Seven signal pins on a servo motor have to be held and guarded where the encoder cable plugs in, and 40,000 sets are needed a year. From the top face of the motor's plastic housing, z = 0, the receptacle stands in a well of 8.6 × 6.2 mm, which narrows downward by 1° a side and has its corner at −x, +y filled by 1 mm, and the plug needs a mouth of 8.0 × 5.6 mm with the same corner likewise filled. The pins are 0.6 mm across with 1 mm collars topped at z = −1.1, stand at x = −2, 0 and 2 for y = 1.1 and at x = ±0.9 and ±2.7 for y = −1.1, and end at z = 4.3. The plug's gasket seals on the housing outside this part, and its screws enter 3 mm inserts at x = ±8.2, y = ±4.

Seven pins must stand in exact places and stay there, so the body is moulded round them in glass-filled PBT. Their collars lie inside a floor 3.3 mm thick, which anchors them against the plug.

The lower 2.5 mm of the floor is the foot that enters the well. It is 0.05 mm smaller on each side for adhesive, tapers by 1°, and has one cut corner, so it fits only one way round. Above it, a shroud of 9.8 × 7.4 mm overhangs the well by 0.6 mm all round. That shoulder rests on the housing, so plugging in presses the bond together. The mould parts there too.

The shroud's walls are 0.9 mm thick and 5.2 mm high, 0.9 mm above the pin tips, which protects them before the plug is home. One corner of the mouth is filled to key the plug, and a 0.8 mm nick outside marks it.

The mouth ends at z = 0.8, which joins the walls firmly to the floor. At z = 0 the foot reaches only 0.3 mm beyond the mouth on each side, so if the mouth ran down to there, walls of 0.9 mm would hang on a neck a third as thick, which fills poorly in glass-filled PBT and can crack when the plug is levered. The raised floor thickens the neck to 0.85 mm and leaves 3.5 mm of pin free. The plug's designer is asked to end its nose at z = 1 or higher, 0.2 mm clear of that floor.

The model, in FreeCAD:

```python
"""Encoder receptacle. z = 0 stands on the housing's block, which takes the plug's screws and its gasket; the floor is bonded into the block's well."""

import math

import FreeCAD as App
import Part
from FreeCAD import Vector

SHROUD_WALL, PLASTIC_DRAFT = 0.9, 1
BLOCK_SHROUD = (9.8, 7.4, 5.2)
BLOCK_NICK = 0.8
BLOCK_WELL = (8.6, 6.2, 13.6)
BLOCK_FLOOR_T = 2.5  # below z = 0, in the well
BLOCK_MOUTH_FLOOR = 0.8  # above z = 0, so that the walls join the foot through 0.85 and not 0.3
BOND_LINE = 0.05
SIGNAL_GRID = [(x, 1.1) for x in (-2, 0, 2)] + [(x, -1.1) for x in (-2.7, -0.9, 0.9, 2.7)]
SIGNAL_PIN = (0.6, 1, 0.4, 3.8, 5.4)
SIGNAL_SINK = 1.1
SIGNAL_PINS = [(x, y, -SIGNAL_SINK) for x, y in SIGNAL_GRID]


def rounded_rectangle(width, depth, radius, z):
    arcs = []
    for i, (sx, sy) in enumerate([(1, 1), (-1, 1), (-1, -1), (1, -1)]):
        centre = Vector(sx * (width / 2 - radius), sy * (depth / 2 - radius), z)
        points = []
        for degrees in (90 * i, 90 * i + 45, 90 * i + 90):
            a = math.radians(degrees)
            points.append(centre + Vector(radius * math.cos(a), radius * math.sin(a), 0))
        arcs.append(points)
    edges = []
    for i, points in enumerate(arcs):
        edges.append(Part.Arc(*points).toShape())
        edges.append(Part.LineSegment(points[2], arcs[(i + 1) % 4][0]).toShape())
    return Part.Wire(edges)


def drafted(width, depth, radius, height, angle=PLASTIC_DRAFT):
    """A block with round corners that narrows from z = 0 to its height."""
    inset = height * math.tan(math.radians(angle))
    bottom = rounded_rectangle(width, depth, radius, 0)
    top = rounded_rectangle(width - 2 * inset, depth - 2 * inset, radius - inset, height)
    return Part.makeLoft([bottom, top], True, True)


def keyed_rectangle(width, depth, cut, z):
    """A rectangle with its corner at -x, +y cut off."""
    x, y = width / 2, depth / 2
    return Part.makePolygon([
        Vector(-x, -y, z),
        Vector(x, -y, z),
        Vector(x, y, z),
        Vector(-x + cut, y, z),
        Vector(-x, y - cut, z),
        Vector(-x, -y, z),
    ])


def keyed_block(width, depth, z, height, angle):
    """A block with one cut corner that narrows from z down through its height."""
    inset = height * math.tan(math.radians(angle))
    top = keyed_rectangle(width, depth, 1, z)
    # the cut face moves in by the same inset as the sides
    bottom = keyed_rectangle(width - 2 * inset, depth - 2 * inset, 1 - (2 - math.sqrt(2)) * inset, z - height)
    return Part.makeLoft([top, bottom], True, True)


def keyed_well(play, depth):
    """The foot that enters the housing's well, down from z = 0 and smaller than the well by the play on each side; one cut corner keys it."""
    return keyed_block(BLOCK_WELL[0] - 2 * play, BLOCK_WELL[1] - 2 * play, 0, depth, PLASTIC_DRAFT)


def shroud(size, floor=0, corner=0.8):
    """The wall round the pins; one filled corner keys the plug."""
    width, depth, height = size
    wall = drafted(width, depth, corner, height, 0.6)
    mouth = keyed_block(width - 2 * SHROUD_WALL, depth - 2 * SHROUD_WALL, height, height - floor, 0.6)
    return wall.cut(mouth)


def make_signal_pin():
    """z = 0 is the top of the collar, which anchors the pin in its receptacle."""
    d, collar_d, collar_h, tail, length = SIGNAL_PIN
    pin = Part.makeCylinder(d / 2, tail + collar_h + length, Vector(0, 0, -collar_h - tail))
    collar = Part.makeCylinder(collar_d / 2, collar_h, Vector(0, 0, -collar_h))
    return pin.fuse(collar)


width, depth, height = BLOCK_SHROUD
body = shroud(BLOCK_SHROUD, BLOCK_MOUTH_FLOOR, corner=0.3)

# a nick marks the keyed corner
nick = Part.makeBox(
    2 * BLOCK_NICK, 2 * BLOCK_NICK, BLOCK_NICK,
    Vector(-width / 2 - BLOCK_NICK, depth / 2 - BLOCK_NICK, height - BLOCK_NICK),
)
body = body.cut(nick)
body = body.fuse(keyed_well(BOND_LINE, BLOCK_FLOOR_T)).removeSplitter()

signal_pin = make_signal_pin()
for position in SIGNAL_PINS:
    body = body.cut(signal_pin.translated(Vector(*position)))

result = body.removeSplitter()
Part.show(result)
```
